This pulley turns the ball screw that raises a wafer robot's arm. Heights are measured from the shoulder on the screw's upper end.

- Screw end: 12 mm diameter, 21.5 mm long, above a 15 mm shoulder. It holds a parallel key 4 x 4 x 16, with its middle 10.5 mm up.
- Two HTD 5M belts, each 9 mm wide, run side by side with their middles 5.5 and 15.5 mm up. Either one alone must be able to hold the arm.
- The motor's pulley has 24 teeth and flanges. The reduction is 24:30.
- The screw has a lead of 10 mm and an efficiency of 0.85. It lifts with up to 2,500 N and at up to 400 mm/s, which is 2,400 rpm.
- The pulley must not creep along the shaft.
- It runs in a cleanroom machine, inside a ventilated column.
- Quantity: 400 a year.

The ratio fixes 30 teeth. The toothed width is 21 mm: two belts of 9, with 1 mm between them and 1 mm at each edge. The motor's pulley already guides the belts with its flanges, so this one has none.

Peak torque is 2,500 N x 0.01 m / (2π x 0.85) = 4.7 N m. At the shaft's radius of 6 mm the key carries 780 N. On its 12 mm of straight flank, 1.5 mm high, that is 43 MPa, which 7075-T6 bears easily. Steel would also do, but it would have nearly three times the inertia at every start and stop.

The pulley stands on the screw's shoulder. An M4 set screw, sunk below a tooth space, presses on the key and keeps the pulley from creeping upward.

The blank is turned and bored, and the keyway is broached. The tooth spaces are only 3.2 mm wide, so the cutter is thin. I mill them from both faces, so that it needs to reach 10.5 mm instead of 21.

CAD program (CadQuery, mm):

```python
"""Lift pulley. It stands on the screw's shoulder, which lies at z = -10.5; z = 0 is midway between the two belts."""

import math
import cadquery as cq

RIGHT = (1, 0, 0)

KEY_SIZE, KEY_HUB_DEPTH = 4, 1.8
BELT_PITCH, BELT_WIDTH, BELT_SCREW = 5, 9, 4
BELT_COUNT = 2  # side by side: either alone holds the arm on the brake
TOOTH_CORD, TOOTH_DEPTH, TOOTH_WIDTH, TOOTH_TIP = 0.57, 2.2, 3.2, 0.45
BORE_PLAY, BELT_GAP = 0.02, 1

SCREW_END_D = 12


def toothed_rim(diameter, width, teeth):
    """About the plane midway between the two belts."""
    radius = diameter / 2
    gaps = (
        cq.Workplane("XY")
        .polarArray(radius, 0, 360, teeth)
        .slot2D(2 * TOOTH_DEPTH, TOOTH_WIDTH)
        .extrude(width / 2, both=True)
    )
    return (
        cq.Workplane("XY")
        .circle(radius)
        .extrude(width / 2, both=True)
        .cut(gaps)
        .edges("|Z")
        .filter(lambda e: abs(math.hypot(e.Center().x, e.Center().y) - radius) < 1e-4)
        .fillet(TOOTH_TIP)
    )


teeth = 30
bore = SCREW_END_D

diameter = teeth * BELT_PITCH / math.pi - 2 * TOOTH_CORD
width = BELT_COUNT * (BELT_WIDTH + BELT_GAP) + BELT_GAP

keyway = cq.Workplane("XY").box(
    bore / 2 + KEY_HUB_DEPTH, KEY_SIZE, 2 * diameter, centered=(False, True, True)
)
screw_hole = cq.Solid.makeCylinder(BELT_SCREW / 2, diameter / 2, cq.Vector(0, 0, 0), cq.Vector(*RIGHT))

result = (
    toothed_rim(diameter, width, teeth)
    .faces(">Z")
    .workplane(origin=(0, 0, 0))
    .hole(bore + BORE_PLAY)
    .cut(keyway)
    .cut(screw_hole)
)
```
